The thumb ring of a pair of hairdressing shears is bare steel, and users complain of sore thumbs. Design a soft liner for it.

- Ring: an oval hole of 22.2 × 19.0 mm, 5 mm thick, with a wall 2.3 mm wide. The hole's edges are rounded by 0.8 mm.
- A thumb 15 mm across must pass through easily.
- The thumb pushes on it with up to 60 N, and also drags it sideways as the shears open and close. It must stay in place, yet come out by hand for cleaning.
- Wet hair, skin oil and disinfectant, all day.
- 3,000 a year.

Silicone is soft on the skin, stands up to disinfectant and stretches enough to be folded into the ring. No adhesive is needed, so it comes out for cleaning.

The liner is an oval sleeve with a lip on each side. The sleeve is 0.8 mm thick and leaves an opening of 20.6 × 17.4 mm, room for a 15 mm thumb. The lips are 0.5 mm thick and reach 1.3 mm out from the hole. Of that, 0.8 mm spans the ring's rounded edge and 0.5 mm bears on its flat face, which keeps the liner from being dragged out.

The groove between the lips follows the ring, including its 0.8 mm rounding, so no gap is left for hair. The edges of the opening are rounded by 0.8 mm where the thumb rubs, and the outer lips by 0.25 mm.

It is compression moulded. The groove would lock in a plain two-part mould, so a split middle plate forms it and draws out sideways.

The model, in FreeCAD:

```python
"""Thumb insert."""

import FreeCAD as App
import Part
from FreeCAD import Vector

ROUNDING = 0.8
RING_T, RING_WALL = 5, 2.3
THUMB_BORE = (11.1, 9.5)
SLEEVE_T, FLANGE_W, FLANGE_T, LIP_R = 0.8, 1.3, 0.5, 0.25


def grown(oval, by):
    return oval[0] + by, oval[1] + by


def oval_tube(outer, inner, half_height):
    wires = [
        Part.Wire(Part.Ellipse(Vector(0, 0, 0), *oval).toShape())
        for oval in (outer, inner)
    ]
    face = Part.makeFace(wires, "Part::FaceMakerBullseye")
    upper = face.extrude(Vector(0, 0, half_height))
    lower = face.extrude(Vector(0, 0, -half_height))
    return upper.fuse(lower)


def rim_edges(shape):
    """Edges of the flat end faces, shortest first."""
    ends = [f for f in shape.Faces if isinstance(f.Surface, Part.Plane)]
    return sorted((e for f in ends for e in f.Edges), key=lambda e: e.Length)


part = oval_tube(
    grown(THUMB_BORE, FLANGE_W),
    grown(THUMB_BORE, -SLEEVE_T),
    RING_T / 2 + FLANGE_T,
)
part = part.makeFillet(ROUNDING, rim_edges(part)[:2])
part = part.makeFillet(LIP_R, rim_edges(part)[2:])

# Groove for the ring
ring = oval_tube(grown(THUMB_BORE, RING_WALL), THUMB_BORE, RING_T / 2)
ring = ring.makeFillet(ROUNDING, rim_edges(ring)[:2])

result = part.cut(ring)
Part.show(result)
```
